The hinged handle at the front of a pluggable module opens its latch and then serves to pull the module out. Sizes in mm: x from front, y from centre, z from underside.

- Turns 90° forward on Ø1.5 pins at x 1.8, z 1.4; pin heads begin at y ±10.125.
- Drives a latch strip 0.5 thick, outer faces y ±9.175, by 1.8 forward against 18 N. Each side has a closed slot: upright x 1.0 to 2.3, top z 4.15, sill z 0.6.
- Stays upright until a finger gives 3 to 6 N. The strip has a springy horn, rear edge x 1.15, z 5.8 to 7.35.
- Rests on pads at z 9.6, x 4.5 to 5.6, y ±7; the deck between is at z 9.1.
- Finger force under 10 N; withdrawal pull 30 N.
- A plastic grip is moulded on later and needs anchorage.
- Yearly need: 50,000.

Two legs joined by a bridge can be stamped and bent from one strip, so it is a progressive-die part in half-hard stainless 304, 0.8 mm thick. The legs run 0.05 mm outside the latch strip, with 1.6 mm pivot holes.

Half-sheared studs, 1.2 mm across and 0.48 mm high, need no separate pins. They stand 2.0 mm above the pivot and 0.2 mm ahead of it. That gives the 1.8 mm stroke and ends just past dead centre on the sill, so the handle stays open.

An embossed bump 0.35 mm high on each leg sits behind the horn and must push it 0.3 mm aside.

The bridge lies on the pads and is waisted to 2.23 mm for the finger. With 30 N at its middle and no help from the legs, it sees 30 × 19.25 / 4 / 0.238 = 607 MPa, which soft strip would not bear. Two 1.0 mm holes anchor the grip.

CAD program (CadQuery, mm):

```python
"""Bail."""

import cadquery as cq

WIDTH = 18.35
SIDE = WIDTH / 2
STOP_X = 9  # the cage's mouth, 69 from the rear
NOSE_Z = -0.6
SLIDER_T, SLIDER_PLAY = 0.5, 0.1
BEAM_Z = NOSE_Z - 2 * SLIDER_PLAY - SLIDER_T
BAIL_T, BAIL_Y, BRIDGE_Z = 0.8, SIDE + 0.05, 9.6  # flat legs, just outside the slider's arms
PIVOT_X, PIVOT_Z, LEG_R, LEG_X1, LEG_Z = 1.8, 1.4, 1.8, 3.1, -0.7
PIN_D = 1.5
PIN_PLAY = 0.1
SLOT = (PIN_D + PIN_PLAY) / 2
STUD_D, STUD_H, CRANK, LEAD = 1.2, 0.6 * BAIL_T, 2, 0.2  # the stud stands over the pivot and a little ahead, so the swing ends past dead centre
STUD_X = PIVOT_X - LEAD
STUD_Z = PIVOT_Z + CRANK
BUMP_X = 2
BUMP_Z = 6.75
BUMP_D = 1.1
BUMP_H = 0.35
BRIDGE_X0, BRIDGE_X1 = 2.3, 5.8
WAIST = [(BRIDGE_X1, -7.2, 2), (3.7, 0, 20), (BRIDGE_X1, 7.2, 2)]  # the bridge's rear edge as (x, y, corner radius)
KEY_Y = 5.5
KEY_D = 1
KEY_X = BRIDGE_X0 + 1.2 * BAIL_T + KEY_D / 2
KNEE_Z = BRIDGE_Z - BAIL_T - 0.3
LEG = [(BRIDGE_X0, KNEE_Z, 0.4), (0.5, 7.7, 1.2), (PIVOT_X - LEG_R, LEG_Z, 1), (PIVOT_X + LEG_R, LEG_Z, 1.8), (PIVOT_X + LEG_R, PIVOT_Z + LEG_R, 3),
       (LEG_X1, 6.4, 2), (BRIDGE_X1, KNEE_Z, 0.5)]


def prism(workplane, corners, height):
    """A polygon of (u, v) or (u, v, corner radius), extruded from the workplane."""
    body = workplane.polyline([c[:2] for c in corners]).close().extrude(height)
    for u, v, r in (c for c in corners if any(c[2:])):
        middle = workplane.plane.toWorldCoords((u, v, height / 2)).toTuple()
        body = body.edges(cq.selectors.NearestToPointSelector(middle)).fillet(r)
    return body


def pressed(y):
    """The studs and bumps of both legs, standing inward from y."""
    stud = cq.Workplane("XZ", origin=(STUD_X, y, STUD_Z)).circle(STUD_D / 2).extrude(STUD_H)
    bump = cq.Solid.makeCone(BUMP_D / 2 + BUMP_H, BUMP_D / 2, BUMP_H, cq.Vector(BUMP_X, y, BUMP_Z), cq.Vector(0, -1, 0))
    return stud.union(cq.Workplane(obj=bump)).mirror("XZ", union=True)


def make_bail():
    top, out = BRIDGE_Z + BAIL_T, BAIL_Y + BAIL_T
    # sheet bent into a U; the inside radius is one thickness
    strip = [(-out, BEAM_Z), (-out, top, 2 * BAIL_T), (out, top, 2 * BAIL_T), (out, BEAM_Z),
             (BAIL_Y, BEAM_Z), (BAIL_Y, BRIDGE_Z, BAIL_T), (-BAIL_Y, BRIDGE_Z, BAIL_T), (-BAIL_Y, BEAM_Z)]
    side = [(BRIDGE_X0, top + BAIL_T / 2), *LEG, (BRIDGE_X1, top + BAIL_T / 2)]
    waist = [*WAIST, (BRIDGE_X1, out), (STOP_X, 0), (BRIDGE_X1, -out)]
    keys = (
        cq.Workplane("XY", origin=(0, 0, BRIDGE_Z))
        .pushPoints([(KEY_X, KEY_Y), (KEY_X, -KEY_Y)])
        .circle(KEY_D / 2)
        .extrude(BAIL_T)
    )
    pivot = cq.Workplane("XZ", origin=(PIVOT_X, out, PIVOT_Z)).circle(SLOT).extrude(2 * out)
    return (
        prism(cq.Workplane("YZ"), strip, BRIDGE_X1)
        .intersect(prism(cq.Workplane("XZ", origin=(0, out, 0)), side, 2 * out))
        .cut(prism(cq.Workplane("XY", origin=(0, 0, BRIDGE_Z)), waist, BAIL_T))
        .cut(keys)
        .cut(pivot)
        # half-sheared studs and embossed bumps
        .union(pressed(BAIL_Y))
        .cut(pressed(out))
    )


result = make_bail()
```
